The rear wall of a welded control cabinet carries the connections for mains, air and signals, and a gland for cables to other equipment. 200 are needed a year.

Datum: the deck on which the wall stands, and the cabinet's middle plane.

- The cabinet is 350 mm wide over its side walls. These end 48 mm ahead of the rear wall's outer face and are welded to this part.
- The roof, 2 mm thick, lies on its upper edge; the roof's top is 923 mm above the deck.
- Four fittings with M22 threads need 22.5 mm holes in one column, 140 mm to the left of the middle as seen from behind: cable gland at 18 mm, mains inlet at 189, signal connector at 263, air inlet at 422.
- Plugs are pulled by hand.
- An M6 earth stud is welded to the inner face, 50 mm to the left of the middle as seen from behind and 189 mm above the deck. Its 16 mm washer must seat on bare steel.
- The outside is in plain view, and carton dust must stay out.

I fold the wall from 2 mm DC01, with a 48 mm flange along each side. The flanges reach forward to the side walls, so the welds are butt seams on flat faces, where they can be ground smooth. A flat panel would put them on the corners, in sight and harder to dress. The flanges also stiffen a sheet that is 921 mm high against the pull on the plugs.

That height is the roof's 923 mm less its own 2 mm. The flanges run the full height, down to the deck.

The four holes are laser cut in the flat. They lie 35 mm from the side, well clear of the bend. Bending needs no tool of its own, which suits 200 a year. The coating follows after welding, with the earth stud and a circle of 18 mm round it masked.

The model, in CadQuery:

```python
"""Cabinet rear, drawn lying on its outer face, z = 0. z points into the cabinet, x to the left as seen from behind, and y is the height above the floor: the deck is at y = 197."""

import cadquery as cq

DECK_Z = 197
ROOF_Z = 1120
SHEET = 2
CABINET_LENGTH = 1055
CABINET_HALF = 175
SEAMS = (54, 672, 887, 1007)
BUTTON_HOLE = 22.5
INLET_Y, INLET_Z = -140, (619, 460, 386, 215)

WALL_TOP = ROOF_Z - SHEET

height = WALL_TOP - DECK_Z
back = CABINET_LENGTH - SEAMS[3]
radius = SHEET

outside = (
    cq.Workplane("XY", origin=(0, DECK_Z, 0))
    .box(2 * CABINET_HALF, height, back, centered=(True, False, False))
    .edges("|Y and <Z")
    .fillet(radius + SHEET)
)
inside = (
    cq.Workplane("XY", origin=(0, DECK_Z, SHEET))
    .box(2 * (CABINET_HALF - SHEET), height, back - SHEET, centered=(True, False, False))
    .edges("|Y and <Z")
    .fillet(radius)
)
holes = (
    cq.Workplane("XY")
    .pushPoints([(-INLET_Y, z) for z in INLET_Z])
    .circle(BUTTON_HOLE / 2)
    .extrude(SHEET)
)

result = outside.cut(inside).cut(holes)
```
